Three live copper blades hang from the earthed steel cover of a switch unit and plug into jaws as it shuts. This part carries them and insulates them from the cover. Yearly need: 3,000.

Take the cover's underside and middle as datum. Two M4 standoffs, 7.1 mm across, project 4.5 mm from it, 28 mm either side of the middle. The blades' feet must seat 24 mm below it.

The blades are at 56 mm pitch across the cover, the middle one on its middle. Their feet all point the same way, with their screw holes on the line through the standoffs. Each foot is 3 mm thick and 38 mm long, and extends 20.5 mm to one side of its blade's centre plane. It has a 4.5 mm hole 14 mm from that plane, and a 5 mm hole 12 mm away on each side. The blades must stay in line with their jaws.

Opening drags each blade with up to 4 × 22 N × 0.3 = 26 N, and draws arcs at the tips. Keep 12.7 mm between live and earthed metal. The box is 183 mm wide inside.

Arcs burn near this part and live screws sit close to earthed steel, so it is phenolic, which insulates and does not melt. It is compression moulded, with 1° of draft.

The side toward the cover is cored to a 4 mm roof, with a chamber for each pole. The blade's M4 screw has its head in there. With its washer it takes 3.4 mm, so 16.6 mm of air remains to the cover.

The carrier's own screws are earthed. They sit in wells 15 mm deep, so the path from a blade's foot to a screw head is about 14 mm. On a flat face it would be far too short.

Alignment comes from fits, not screws. Sockets of 7.4 mm slip over the standoffs, and two 4.8 mm pegs enter the holes of each foot, so a blade cannot turn on its single screw.

The block is 160 mm wide because the outermost foot reaches 76.5 mm from the middle.

CAD program (OpenSCAD, mm):

```openscad
// Blade carrier, drawn upside down: z = 0 lies on the cover's underside, and the blades' feet seat at z = 24.

$fn = 96;
eps = 0.01;

SHEET = 1.5;
M4_CLEAR = 4.5;
PLAY = 0.4;
STANDOFF_H = 6;
STANDOFF_FIT = 7.4;  // the standoffs, not their screws, put the carrier in line
SET_HOLE = 5;
PITCH = 56;
POLES = [-PITCH, 0, PITCH];
BETWEEN = [-PITCH / 2, PITCH / 2];
ROOF = 4;
WALL = 3.5;
DRAFT = 1;
WELL = 10;
CARRIER_L = 48;
CARRIER_W = 160;
CARRIER_H = 24;
CARRIER_SEAT = 9;
BLADE_T = 3;
BLADE_SCREW_Y = -14;
PEG = 4.8;
PEG_PITCH = 24;
BLADE_SCREWS = [for (y = POLES) [0, y + BLADE_SCREW_Y]];

// Sizes of the drafted shapes are those at z = 0; a negative taper widens them upwards.
module drafted_rect(length, width, z0, z1, taper = DRAFT) {
    low = [length, width] - 2 * z0 * tan(taper) * [1, 1];
    high = [length, width] - 2 * z1 * tan(taper) * [1, 1];
    translate([0, 0, z0])
        linear_extrude(height = z1 - z0, scale = [high.x / low.x, high.y / low.y], slices = 1)
            square(low, center = true);
}

module drafted_rounded(length, width, r, z0, z1, taper = DRAFT) {
    hull()
        for (x = [-1, 1], y = [-1, 1])
            translate([x * (length / 2 - r), y * (width / 2 - r), z0])
                cylinder(h = z1 - z0, r1 = r - z0 * tan(taper), r2 = r - z1 * tan(taper));
}

// The chambers, one for each pole, with walls and screw bosses left between them.
module chambers(length, width, depth, well) {
    difference() {
        drafted_rect(length - 2 * WALL, width - 2 * WALL, -eps, depth);
        for (y = BETWEEN)
            translate([0, y, 0]) {
                drafted_rect(2 * length, WALL, -2 * eps, depth + eps, -DRAFT);
                drafted_rounded(well + 2 * WALL, well + 2 * WALL, 2, -2 * eps, depth + eps, -DRAFT);
            }
    }
}

// A phenolic block, cored from below into a chamber for each pole, with two screws between them.
module moulding(length, height, seat, width, well = WELL, roof = ROOF) {
    difference() {
        drafted_rounded(length, width, 1.5, 0, height);
        chambers(length, width, height - roof, well);
        for (y = BETWEEN)
            translate([0, y, seat])
                cylinder(h = height - seat + eps,
                         r1 = well / 2 - (height - seat) * tan(DRAFT),
                         r2 = well / 2 + eps * tan(DRAFT));
        screw_holes(seat + eps);
    }
}

// Two holes between the poles, cored from below.
module screw_holes(depth, d = SET_HOLE) {
    for (y = BETWEEN)
        translate([0, y, -eps])
            cylinder(h = depth + eps, r1 = d / 2 + (depth + eps) * tan(DRAFT), r2 = d / 2);
}

module standoff_rooms(d = STANDOFF_FIT) {
    screw_holes(STANDOFF_H - SHEET + PLAY, d);
}

module pegs() {
    for (p = BLADE_SCREWS, x = [-PEG_PITCH / 2, PEG_PITCH / 2])
        translate([p.x + x, p.y, CARRIER_H - eps])
            cylinder(h = BLADE_T + eps,
                     r1 = PEG / 2 + eps * tan(DRAFT),
                     r2 = PEG / 2 - BLADE_T * tan(DRAFT));
}

module carrier() {
    difference() {
        moulding(CARRIER_L, CARRIER_H, CARRIER_SEAT, CARRIER_W);
        standoff_rooms();
        for (p = BLADE_SCREWS)
            translate([p.x, p.y, CARRIER_H - ROOF - eps])
                cylinder(h = ROOF + 2 * eps, r1 = M4_CLEAR / 2, r2 = (M4_CLEAR + PLAY) / 2);
    }
    pegs();
}

carrier();
```
